Design the wiping strip of a robot vacuum's main brush, which flicks crumbs off hard floors at 1,300 rpm; each brush takes four, so 240,000 are made a year. The brush's axis runs 16.8 mm above the floor, and the strip is cemented into a flute of 4.5 mm radius whose bottom lies 10.1 mm from that axis and which winds 160° over the 133 mm between two end flanges, as a left-hand spiral. Within 2 mm of each flange a rim passes over the strip at 11.4 mm radius. Two fixed bars 2.5 mm wide cross below the brush, 30.6 mm either side of its middle, with their tops 12.2 mm from the axis.

To wipe, the edge has to touch the floor; to turn freely, it must hardly bend. The tip therefore runs at 17.0 mm radius, 0.2 mm more than the axis height. Nitrile rubber gives way at each pass and withstands grease and abrasion.

The strip thins from 1.6 mm near the core to 1.0 mm at the tip, which spreads the bend: halfway up it is nearly as sharp as at the root, where a strip of even thickness would bend twice as sharply as halfway up. Its foot is 3.4 mm wide and rounded to 4.48 mm, which fits the flute with a thin film of cement.

Two notches let the fixed bars pass. They reach in to 11.8 mm radius, 0.4 mm clear of the bars' tops, and widen toward the tip. At both ends the strip is cut down to 11.35 mm, so the rims slip over it and hold its feet down.

It is pressed in its final spiral, between mould halves that meet along the twist. A straight strip would have to be forced into the flute and would pull at the cement.

The model, in FreeCAD:

```python
"""Blade, built about the brush's axis, which stands along z here; the brush's middle lies at z = 0."""

import math
import FreeCAD as App
import Part
from FreeCAD import Vector

THIN = 1.6
BRUSH_D = 36
BRUSH_L = 133
BRUSH_TWIST = -160
BRUSH_DIP = 1.2
BLADE_DIP = 0.2
BRUSH_Z = BRUSH_D / 2 - BRUSH_DIP
CUP_R = 11.4
CUP_L = 2
CORE_D = 22
FLUTE_R = 4.5
FLUTE_DEPTH = 0.9
BAR_X = 30.6
BAR_W = 2.5
SOLE_Z = 3


def turned(profile):
    """Revolves a profile of (radius, z) about the z axis."""
    points = [Vector(r, 0, z) for r, z in profile]
    face = Part.Face(Part.makePolygon([*points, points[0]]))
    return face.revolve(Vector(0, 0, 0), Vector(0, 0, 1), 360)


def twisted(wire, length, degrees):
    """The wire, which lies at the middle of the length, drawn along z while it turns."""
    spine = Part.Wire(Part.makeLine(Vector(0, 0, 0), Vector(0, 0, length)))
    helix = Part.makeHelix(360 / abs(degrees) * length, length, 1, 0, degrees < 0)
    sweep = Part.BRepOffsetAPI.MakePipeShell(spine)
    sweep.setAuxiliarySpine(helix, False, 0)
    sweep.add(wire.rotated(Vector(0, 0, 0), Vector(0, 0, 1), -degrees / 2))
    sweep.build()
    sweep.makeSolid()
    return sweep.shape().translated(Vector(0, 0, -length / 2))


half_outline = [(11.6, 0.8), (BRUSH_Z + BLADE_DIP, 0.5)]
foot = 1.7
notch = 6

x = CORE_D / 2 - FLUTE_DEPTH + FLUTE_R
base = [Vector(x - math.sqrt((FLUTE_R - 0.02) ** 2 - foot**2), way * foot, 0) for way in (1, -1)]
arc = Part.Arc(base[0], Vector(x - FLUTE_R + 0.02, 0, 0), base[1]).toShape()
outline = Part.makePolygon([
    base[0],
    *[Vector(r, w, 0) for r, w in half_outline],
    *[Vector(r, -w, 0) for r, w in half_outline[::-1]],
    base[1],
])
section = Part.Wire([arc, *outline.Edges])

row = twisted(section, BRUSH_L, BRUSH_TWIST)
low = BRUSH_Z - SOLE_Z - THIN - 0.4
for z in (BAR_X, -BAR_X):
    row = row.cut(turned([
        (low, z - BAR_W / 2 - 0.3),
        (20, z - BAR_W / 2 - notch),
        (20, z + BAR_W / 2 + notch),
        (low, z + BAR_W / 2 + 0.3),
    ]))
for way in (1, -1):
    end, start = way * (BRUSH_L / 2 + 1), way * (BRUSH_L / 2 - CUP_L - 0.2)
    row = row.cut(turned([(CUP_R - 0.05, start), (20, start), (20, end), (CUP_R - 0.05, end)]))

result = row
Part.show(result)
```
